- Seals oil between the crankcase and the cylinder head of a small air-cooled engine. A separate metal ring seals the combustion gas.
- Datum: cylinder axis; x and y lie in the joint.
- Both faces are flat aluminium and reach from x −64 to 40 and y −44 to 44. The land to be covered leaves out their corners on the −x side, cut from −64/±26 to −34/±44.
- Gas ring: outside diameter 70 mm, round the axis, 0.91 mm thick when clamped.
- Pushrod tunnel, through which oil also runs back: in the head x −58 to −46, y ±21, corner radius 5. In the crankcase it is wider: x −59 to −40 in the middle and to −33 near its ends, y ±23.
- Four M8 bolts at ±27/±33.5. Dowels of 10 mm outside diameter surround those at 27/33.5 and −27/−33.5.
- The head reaches an estimated 205 °C.
- The line fits 30,000 a year by hand.

Only oil has to be held here, because the metal ring keeps the gas away. A soft sheet is enough: aramid fibre, which stands the heat and yields to the machined faces. It is cut from flat stock on a steel-rule die, a cheap tool for 30,000 a year.

The sheet is 0.91 mm thick as clamped, the same as the ring, so the head bears on both at once. A 70.1 mm hole lets the ring drop in and centres it.

The outline follows the land. The tunnel's opening has the size of the tunnel in the head, so no edge hangs into the way of pushrods or returning oil, and 6 mm of sheet remains outside it. The crankcase's wider tunnel leaves 5 mm of that clamped. Toward the cylinder, 6 to 13 mm of sheet lies over that tunnel with only the head to back it, and 3.5 mm stays clamped beside the ring's hole.

Only two bolts have dowels, yet all four holes are 10.3 mm. With an outline that is the same on both sides of the x axis, the gasket then fits with either face up. The narrowest web, between ring and bolt hole, is 43.0 − 35.05 − 5.15 = 2.8 mm.

The part in CadQuery (millimetres):

```python
"""Head gasket."""

import cadquery as cq

SIDES = (1, -1)
HEAD_GASKET_T, FIRE_RING = 0.91, (66, 70)  # as clamped; the copper ring seals the gas on the liner's rim, the soft sheet round it the oil
HEAD_LAND = [(-64, -26), (-34, -44), (40, -44), (40, 44), (-34, 44), (-64, 26)]  # corners of the land that the gasket covers, before rounding
TUNNEL = (-58, -21, -46, 21)  # for the pushrods, in head and gasket
HEAD_BOLTS = [(sx * 27, sy * 33.5) for sx in SIDES for sy in SIDES]
HEAD_DOWEL = (8.4, 10, 12)

sheet = (
    cq.Workplane("XY")
    .polyline(HEAD_LAND)
    .close()
    .extrude(HEAD_GASKET_T)
    .edges("|Z")
    .edges("not >X")
    .fillet(9)
    .edges("|Z and >X")
    .fillet(12)
)

bore = cq.Workplane("XY").circle((FIRE_RING[1] + 0.1) / 2).extrude(HEAD_GASKET_T)

u0, v0, u1, v1 = TUNNEL
tunnel = (
    cq.Workplane("XY")
    .center((u0 + u1) / 2, (v0 + v1) / 2)
    .rect(u1 - u0, v1 - v0)
    .extrude(HEAD_GASKET_T)
    .edges("|Z")
    .fillet(5)
)

bolt_holes = (
    cq.Workplane("XY")
    .pushPoints(HEAD_BOLTS)
    .circle((HEAD_DOWEL[1] + 0.3) / 2)
    .extrude(HEAD_GASKET_T)
)

result = sheet.cut(bore).cut(tunnel).cut(bolt_holes)
```
